Closes a robot cleaner's dust bin, which is carried by a handle glued on this lid. Datum: centre of the bin's rim; x forward, y left, z up; mm.
- Rim 58.6 × 100, corner radius 4, walls 2.
- Dusty air enters through the front wall, y ±23, z −22 to −7. It leaves through a filter that fills the bin behind x −16. Dust must not fly straight at the filter.
- Hinge: 2 mm pin at y 54, z 0, held in bin lugs at x −22 to −19 and 19 to 22. The lugs' upper flanks rise outward at 36°, and at y 50 they stand 0.3 mm above the rim.
- Catch: a ledge on the bin's right side, x ±7, outer face y −51, underside z −13.
- The bin passes an opening from y −56 to 61.
- Lifting a full bin with a jerk: 10 N. Suction: 1 kPa.
- Opened with one finger, daily. 60,000 a year.

The lid needs a springy catch, and ABS gives one in the same moulding as the 2 mm plate.

The catch is an arm 12 mm wide and about 1.5 mm thick, with a barb 0.25 mm below the ledge. To let go, it bends by about 0.8 mm over 13 mm, a strain of 1%, which ABS stands daily. Its end reaches 5 mm below the ledge as a finger tab. A window through the plate lets the mould form the barb's upper face without a slide.

A baffle hangs 14 mm behind the wall's inner face. It is 5 mm wider than the inlet at each side and ends 1 mm below it, so air and dust must turn down or aside before they reach the filter.

A 2 mm spigot centres the lid in the bin and stops short of the filter. Two hinge arms run just inside the bin's lugs, with 0.25 mm of play and 2.2 mm holes. Left square, the plate's lower edge at y 50 would run 0.26 mm into the flank of each lug, and the holes give way by only 0.1 mm. So that edge has a chamfer of 1 mm × 45° over each lug, which clears the flank by 0.3 mm. Suction pulls the lid shut with about 6 N.

The model, in CadQuery:

```python
"""Bin lid. The datum, the centre of the bin's rim, is at (14, 0, 70) here."""

import math
import cadquery as cq

FINE = 0.6
MOUTH_HALF = 23
MOUTH_Z = (48, 63)
BIN_X = (-15.3, 43.3)
BIN_HALF = 50
BIN_Z = 70
BIN_WALL = 2
BIN_HINGE_Y = 54
BIN_KNUCKLES = (-8, 36)
HANDLE_X = 14
FILTER_X = -12.45
FILTER_DEPTH = 10


def rect(x0, x1, y0, y1, r=0.6):
    return (
        cq.Sketch()
        .push([((x0 + x1) / 2, (y0 + y1) / 2)])
        .rect(x1 - x0, y1 - y0)
        .reset()
        .vertices()
        .fillet(r)
        .reset()
    )


def plate(outline, z0, z1):
    return cq.Workplane("XY", origin=(0, 0, z0)).placeSketch(outline).extrude(z1 - z0)


def pad(x0, x1, y0, y1, r, z0, z1, draft=FINE):
    """A rounded rectangle from z0 to z1, narrowing by the draft."""
    inset = abs(z1 - z0) * math.tan(math.radians(draft))
    foot = rect(x0, x1, y0, y1, r)
    head = rect(x0 + inset, x1 - inset, y0 + inset, y1 - inset, r - inset)
    return (
        cq.Workplane("XY", origin=(0, 0, z0))
        .placeSketch(foot, head.moved(cq.Location((0, 0, z1 - z0))))
        .loft(ruled=True)
    )


def band(x, c0, c1, width):
    """A band drawn taut round two circles (y, z, r), extruded along X from x."""
    (y0, z0, r0), (y1, z1, r1) = c0, c1
    along = math.atan2(z1 - z0, y1 - y0)
    spread = math.acos((r0 - r1) / math.hypot(y1 - y0, z1 - z0))

    def on(circle, angle):
        y, z, r = circle
        return (y + r * math.cos(angle), z + r * math.sin(angle))

    return (
        cq.Workplane("YZ", origin=(x, 0, 0))
        .moveTo(*on(c0, along + spread))
        .threePointArc(on(c0, along + math.pi), on(c0, along - spread))
        .lineTo(*on(c1, along - spread))
        .threePointArc(on(c1, along), on(c1, along + spread))
        .close()
        .extrude(width)
    )


BIN_HINGE = (BIN_HINGE_Y, BIN_Z)
BUCKLE_Y, BUCKLE_Z, BUCKLE_PLAY, BUCKLE_TAB = -BIN_HALF - 1.1, BIN_Z - 13, 0.25, 5

top, arm = BIN_Z + 2, BUCKLE_Y

lid = plate(rect(*BIN_X, -BIN_HALF, BIN_HALF, 4), BIN_Z, top).union(
    plate(rect(HANDLE_X - 6, HANDLE_X + 6, arm - 1.5, -BIN_HALF + 2), BIN_Z, top)
)

spigot = pad(
    FILTER_X + FILTER_DEPTH + 0.8, BIN_X[1] - BIN_WALL - 0.2,
    BIN_WALL + 0.3 - BIN_HALF, BIN_HALF - BIN_WALL - 0.5,
    2.5, BIN_Z, BIN_Z - 2, 5,
).cut(
    plate(
        rect(
            FILTER_X + FILTER_DEPTH + 2.1, BIN_X[1] - BIN_WALL - 1.5,
            BIN_WALL + 1.6 - BIN_HALF, BIN_HALF - BIN_WALL - 1.8, 1.5,
        ),
        BIN_Z, BIN_Z - 2,
    )
)
lid = lid.union(spigot)

# baffle: turns the dust down, away from the filter
lid = lid.union(pad(26, 27.7, -MOUTH_HALF - 5, MOUTH_HALF + 5, 0.6, BIN_Z, MOUTH_Z[0] - 1))

for x, inward in zip(BIN_KNUCKLES, (1, -1)):
    # chamfer 1 x 45 degrees: clears the flank of the bin's lug
    clearance = (
        cq.Workplane("YZ", origin=(x - inward * 0.5, 0, 0))
        .polyline([(BIN_HALF + y, BIN_Z + z) for y, z in ((-2, -1), (1, 2), (1, -1))])
        .close()
        .extrude(inward * 3.75)
    )
    start = x + inward * 3.25
    knuckle = band(start, (*BIN_HINGE, 2.6), (BIN_HALF + 1.7, top, 2), inward * 3)
    strap = band(start, (BIN_HALF + 1.7, top + 0.1, 1.8), (BIN_HALF - 8, top - 0.8, 0.6), inward * 3)
    lid = lid.cut(clearance).union(knuckle).union(strap)

pin = (
    cq.Workplane("YZ", origin=(BIN_KNUCKLES[0], 0, 0))
    .center(*BIN_HINGE)
    .circle(2.2 / 2)
    .extrude(BIN_KNUCKLES[1] - BIN_KNUCKLES[0])
)
lid = lid.cut(pin)

lid = lid.union(pad(HANDLE_X - 6, HANDLE_X + 6, arm - 1.5, arm, 0.4, BIN_Z, BUCKLE_Z - BUCKLE_TAB))

barb = [
    (arm - 0.6, BUCKLE_Z - 3.8),
    (arm + 1, BUCKLE_Z - 0.9),
    (arm + 1, BUCKLE_Z - BUCKLE_PLAY),
    (arm - 0.6, BUCKLE_Z - BUCKLE_PLAY),
]
lid = lid.union(cq.Workplane("YZ", origin=(HANDLE_X - 3.5, 0, 0)).polyline(barb).close().extrude(7))

barb_window = pad(
    HANDLE_X - 4, HANDLE_X + 4, BUCKLE_Y - 0.3, BUCKLE_Y + 1.3,
    0.2, BIN_Z + 2, BUCKLE_Z - BUCKLE_PLAY,
)
lid = lid.cut(barb_window)

result = lid
```
